A gas purifier trap needs a surface for its flow direction, contents and ratings. The same piece hides a dressed weld that runs round the middle of the barrel.

Requirements:
- The barrel is an anodised cylinder, 31.75 mm in diameter and straight for 165 mm. The weld is at the centre of that length and about 2.5 mm wide.
- Wall clips need at least 30 mm of bare barrel at each end of the straight part.
- The label goes on last, by hand, after the trap is filled and sealed, so it can't need heat or a wet process.
- It must stay on and readable at up to 100 °C, the top of the trap's range, in a laboratory.
- 4,000 a year.

Polyester film with its own acrylic adhesive goes on dry and cold, and stands 100 °C. A rubber-based adhesive could soften and let go at that heat. It is cut as a plain rectangle with a steel-rule die, which is cheap tooling for a few thousand pieces.

The film is 0.1 mm thick. Along the barrel it measures 88 mm and is centred on the weld, so it covers the dressed band with over 40 mm to spare on each side. That leaves 38.5 mm of bare straight barrel at each end for the clips.

Round the barrel it covers 355°, a strip about 98.7 mm long. The remaining 5° is a gap of 1.4 mm. Without it, a slightly long strip or a crooked start would put one end on top of the other, and a raised edge peels first.

The part in build123d (millimetres):

```python
"""Label."""

from build123d import *

BODY_D = 31.75
LABEL_L, LABEL_T = 88, 0.1
LABEL_WRAP = 355

with BuildPart() as label:
    with BuildSketch(Plane.XZ), Locations((BODY_D / 2, 0)):
        Rectangle(LABEL_T, LABEL_L, align=(Align.MIN, Align.CENTER))
    revolve(revolution_arc=LABEL_WRAP)

result = label.part
```
